Between a flat hub plate and a 10 mm square tube that falls 6.5 degrees from its root, a spacer must set the slope. Datum is the tube's root end. M3 screws stand square to the tube at 5 and 40 mm along it, and at the second the tube's underside is 1.4 mm above the plate. The screw at 5 mm is steel and has to stand up by itself as a stud before the tube goes on; a 6 mm sleeve surrounds it above the spacer and needs locating. The plate, 1.6 mm thick, has a 10.2 x 4.2 mm slot centred 15 mm from the root. Two of the six made each year lie turned about under the plate, where the 5 mm position takes the end of a plastic M3 screw clamping with 100 N, and the 40 mm position seats the steel screw's head. Every steel screw has its head under the plate and a nut on the tube, which clamp the stack between them.

The piece is squeezed between plate and tube, or under the plate by the steel screw's head, and its thread carries no more than a plastic screw's 100 N or holds a stud upright. Phenolic laminate does that at half the weight of aluminium. It is sawn from flat bar and milled.

It is 8 mm wide and 44.5 mm long, 5.9 mm high at the root and sloping at 6.5 degrees. A 10 x 4 mm key, 1.4 mm deep, drops into the slot with 0.2 mm of play and fixes the direction; its lower edges are chamfered to find the slot.

The root hole is tapped M3, with a 6.2 mm seat 1 mm deep that centres the sleeve. The hole at 40 mm is a plain 3.4 mm, since that screw only passes. Both stand square to the sloping face. Two 5 mm holes toward the thin end save weight.

The part in build123d (millimetres):

```python
"""Short wedge, for the tubes of the short and the middle arms.

Above the plate its root screw runs on to a nut, so it is only squeezed; under the plate its thread holds a plastic screw's end.
"""

from math import cos, radians, sin
from typing import NamedTuple
from build123d import *

M3 = 3
LEAD_IN = 0.3
PLATE_CLEAR = 3.4
ARM_SLOPE = 6.5
ROOT_SCREW = 5
OUTER_SCREW = 40
TAIL_SCREW = 106
ACCESS_D = 6.2
CRUSH_SEAT = 1
WEDGE_W, WEDGE_T, WEDGE_PAST = 8, 1.4, 4.5  # its thickness at the arm's last screw, and how far it runs on
KEY_L = 10
KEY_W = 4
KEY_H = 1.4
KEY_BEFORE = 25
ARCHES = [(14, 30, 7), (45, 72, 3.5)]  # from, to and height, in the long wedge; leads pass through the first
LIGHT_D, LIGHT_BEFORE, ARCH_HOLES = 5, (8, 14.5), (19, 25.5, 49, 55.5, 62, 68.5)  # lightening holes, before the last screw and over the arches
ANCHOR_XS = (10, 34)  # steel screws that hold the long wedge to the plate


class Arm(NamedTuple):
    x: float
    y: float
    angle: float
    length: float
    screws: tuple  # steel at the root, the others nylon


SHORT = Arm(-6, 19, 129, 94, (ROOT_SCREW, OUTER_SCREW))
LONG = Arm(16.5, 12.5, 18, 191, (ROOT_SCREW, OUTER_SCREW, TAIL_SCREW))


def root_height(arm):
    """From the plate to the underside of an arm's root."""
    return WEDGE_T + arm.screws[-1] * sin(radians(ARM_SLOPE))


def wedge_top(arm):
    return Pos(0, 0, root_height(arm)) * Rot(0, ARM_SLOPE, 0)


def key_x(arm):
    return arm.screws[-1] - KEY_BEFORE


def wedge_length(arm):
    return round(arm.screws[-1] * cos(radians(ARM_SLOPE))) + WEDGE_PAST


def lightening_holes(arm):
    return sorted([arm.screws[-1] - before for before in LIGHT_BEFORE] + [*(ARCH_HOLES if arm is LONG else ())])


arm = SHORT

top = wedge_top(arm)
with BuildPart() as block:
    Box(wedge_length(arm), WEDGE_W, root_height(arm), align=(Align.MIN, Align.CENTER, Align.MIN))
    split(bisect_by=Plane(top), keep=Keep.BOTTOM)
    with BuildSketch():
        with Locations((key_x(arm), 0)):
            SlotOverall(KEY_L, KEY_W)
    extrude(amount=-KEY_H)
    chamfer(block.faces().sort_by(Axis.Z)[0].edges(), LEAD_IN)
    with Locations(top * Pos(ROOT_SCREW, 0)):
        CounterBoreHole(M3 / 2, ACCESS_D / 2, CRUSH_SEAT)
    with Locations(top * Pos(arm.screws[-1], 0)):
        Hole(PLATE_CLEAR / 2)
    with Locations(*[top * Pos(s, 0) for s in lightening_holes(arm)]):
        Hole(LIGHT_D / 2)
    if arm is LONG:
        with Locations(top * Pos(OUTER_SCREW, 0), *[Pos(x, 0) for x in ANCHOR_XS]):
            Hole(M3 / 2)
        for start, end, height in ARCHES:
            with Locations((start, 0)):
                Box(end - start, WEDGE_W, height, align=(Align.MIN, Align.CENTER, Align.MIN), mode=Mode.SUBTRACT)

result = block.part
```
